The batteries of a submersible travel outside its hull in two long dry pods, and this part is the pod's body: it keeps out 6.13 MPa of sea and holds four modules in a row, each 900 mm long, 470 wide, 290 high and 185 kg, at a pitch of 1100 mm on a sliding rack. Stiffening rings can be welded round it every 468 mm, and bolted caps close both ends. Foam at least 40 mm thick has to fit round it within a diameter of 750 mm, the length may be 4.8 m, and in an emergency the pod is dropped and must sink. Two are needed a year.

A round tube is the natural body under outside pressure, and at two a year it should be a stock tube sawn to length. I choose S355, 660 mm outside with a 14 mm wall. The hoop stress is 6.13 × 323 / 14 = 141 MPa, well under yield, and the rings leave only 452 mm of free wall between them against buckling.

The 632 mm bore takes a 470 × 290 mm module with its rack below and room for cables above. Outside, 45 mm remain for the foam. The length of 4664 mm is ten ring pitches less one 16 mm ring, so every bay of foam is alike.

Steel also makes the pod sink. Tube and modules weigh 1040 + 740 = 1780 kg, against 1635 kg of displaced water. The foam lifts some 300 kg more, which the rings, caps and rack have to outweigh. With the same tube in aluminium they would weigh about 1100 kg, and a dropped pod would float. The ends are cut square for welding on the flanges.

CAD program (OpenSCAD, mm):

```openscad
// Pod tube.

$fn = 360;

POD_D = 660;
POD_T = 14;
POD_PITCH = 468;
POD_BAYS = 10;
RIB_T = 16;
POD_L = POD_BAYS * POD_PITCH - RIB_T;

module ring(od, bore) {
    difference() {
        circle(d = od);
        circle(d = bore);
    }
}

linear_extrude(height = POD_L)
    ring(POD_D, POD_D - 2 * POD_T);
```
